Front pane of a depth sensor in a shop camera. Datum: middle of the sensor's front face, x along it; mm.
- Glued to that face, which is 102.6 x 9.4 and flat.
- Lies in a slot of the housing, 103 x 9.8 with 1 mm corner radii. The housing's surface is 1.3 above the sensor's face, and the pane must not stand proud.
- The sensor's lens, 5.7 across, stands 1 above the face at x -34.5 and must look out freely.
- The sensor measures with infrared light through the rest of the pane.
- Blue to the eye, indoors, wiped now and then.
- 2,000 a year, no tool cost.

The pane has to let infrared through and look blue, which a tinted acrylic sheet does. Cut by laser it needs no tool, and the cut leaves a clean edge.

At 1 mm thick it ends level with the lens and 0.3 mm under the housing's surface, so a wiping cloth doesn't catch it. It measures 100 x 9 with 0.8 mm corners. That leaves 1.5 mm at each end of the slot and 0.4 mm along its sides, enough for the sensor's position to vary without the pane touching the housing.

The lens gets a hole of 6 mm, 0.15 mm clear all round, so it looks past the acrylic and not through it. Two further holes of 1 mm lie on the centre line at x -40.5 and -25.5. With the whole back glued to a flat face, the pane needs no rim or clips.

The part in FreeCAD (millimetres):

```python
"""Sensor window."""

import FreeCAD as App
import Part
from FreeCAD import Vector

STRIP_X = -20.5
STRIP_ROUND = 1
WINDOW = (100, 9)
WINDOW_T = 1
DEPTH_LENS_X, DEPTH_LENS_D, DOTS_X, DOT_D = -55, 6, (-61, -46), 1

window = Part.makeBox(*WINDOW, WINDOW_T, Vector(-WINDOW[0] / 2, -WINDOW[1] / 2, 0))
corners = [e for e in window.Edges if e.BoundBox.ZLength > WINDOW_T / 2]
window = window.makeFillet(STRIP_ROUND - 0.2, corners)

holes = [Part.makeCylinder(DEPTH_LENS_D / 2, WINDOW_T + 2, Vector(DEPTH_LENS_X - STRIP_X, 0, -1))]
for x in DOTS_X:
    holes.append(Part.makeCylinder(DOT_D / 2, WINDOW_T + 2, Vector(x - STRIP_X, 0, -1)))
window = window.cut(holes)

result = window
Part.show(result)
```
